- Backbone of a linear axis that holds glass panes in position with suction cups.
- Datum: centreline of its guide rail, at the middle of a machine section 3,900 long.
- Behind: four posts at 430 and 1,750 either side of the middle. Their front faces lie 40 behind the back of the rail's seat, a steel bar 50 high that runs the beam's whole length. One M6 screw comes through each post, level with datum.
- Above: plates for the belt's drive and idler stand on the beam at its ends. The pulley flanges come down to 34.5 above datum.
- Drive end, on the right: four M10 threads are tapped right through the seat and the tap needs room behind it, 12 above and below datum, at 1,858 and 1,912.
- Loads: belt pull of 3,700 N at peak, 76 above datum; cups push up to 250 N square to the glass, and the beam may give 0.5 at most.
- 40 a year.

Two directions of stiffness count here: upright against the belt's offset pull, and square to the glass against the cups.

A 40 x 60 x 5 hollow section fills the 40 between seat and posts. Its 60 height leaves 4.5 under the pulley flanges. The belt's moment, 3,700 x 76 = 281 Nm, gives 24 MPa. Pushed with 250 N midway between posts 1,320 apart, the tube alone gives 0.3 mm.

S235 suits it because the seat and both end plates are welded on. It is sawn to 3,880, so it stays 10 inside each end of the section. The four holes behind the seat are drilled before welding, the rest in a jig after it.

In the back wall four M6 threads take screws from the posts. In the front wall four 11 mm holes let the tap for the drive end's threads run out through the seat into the hollow.

CAD program (build123d, mm):

```python
"""Suction beam. It is bolted to the four middle posts.

Drawn on end: Z runs right along the beam, X back to the posts, Y up. The origin is the tube's centre, level with the datum and 20 behind the back of the seat.
"""

import math
from build123d import *

SIDES = (-1, 1)
SUCTION_BEAM = (40, 60, 5)
MID_FRAMES = (430, 1750)
BEARING_PLATE_BOLTS = [(x, y) for x in (64, 88) for y in (-27, 27)]
SUCTION_V = 40
SUCTION_L = 3880
SUCTION_AXLE = (1885, 116)
CLEAR = {3: 3.4, 4: 4.5, 5: 5.5, 6: 6.6, 8: 9, 10: 11, 12: 13.5}
RIGHT, LEFT, BACK, FRONT, UP, DOWN = (Vector(d) for d in ((1, 0, 0), (-1, 0, 0), (0, 1, 0), (0, -1, 0), (0, 0, 1), (0, 0, -1)))
STANDING, CUT = (Align.CENTER, Align.CENTER, Align.MIN), Mode.SUBTRACT


def boss(d, length, way, *points, mode=Mode.ADD):
    with Locations(*[Location(Plane(p, z_dir=way)) for p in points]):
        Cylinder(d / 2, length, align=STANDING, mode=mode)


def drill(d, depth, way, *points):
    boss(d, depth, way, *points, mode=CUT)


def hollow(section, plane=Plane.XY):
    w, h, wall = section
    with BuildSketch(plane) as ring:
        RectangleRounded(w, h, 2 * wall)
        RectangleRounded(w - 2 * wall, h - 2 * wall, wall, mode=CUT)
    return ring.sketch


def tube(section, z0, z1, start=0, end=0):
    """A hollow section along Z; its ends are mitred about Y."""
    extrude(hollow(section, Plane.XY.offset(z0 - 100 * bool(start))), z1 - z0 + 100 * (bool(start) + bool(end)))
    for z, mitre, keep in ((z0, start, Keep.TOP), (z1, end, Keep.BOTTOM)):
        if mitre:
            split(bisect_by=Plane((0, 0, z), z_dir=(-math.tan(math.radians(mitre)), 0, 1)), keep=keep)


SUCTION_BEARING_BOLTS = [(SUCTION_AXLE[1] - x - SUCTION_V, SUCTION_AXLE[0] + y) for x, y in BEARING_PLATE_BOLTS]  # across and along the beam

w, _, wall = SUCTION_BEAM
with BuildPart() as beam:
    tube(SUCTION_BEAM, -SUCTION_L / 2, SUCTION_L / 2)
    drill(CLEAR[10], wall, RIGHT, *[(-w / 2, y, z) for y, z in SUCTION_BEARING_BOLTS])
    drill(6, wall, LEFT, *[(w / 2, 0, s * x) for s in SIDES for x in MID_FRAMES])

result = beam.part
```
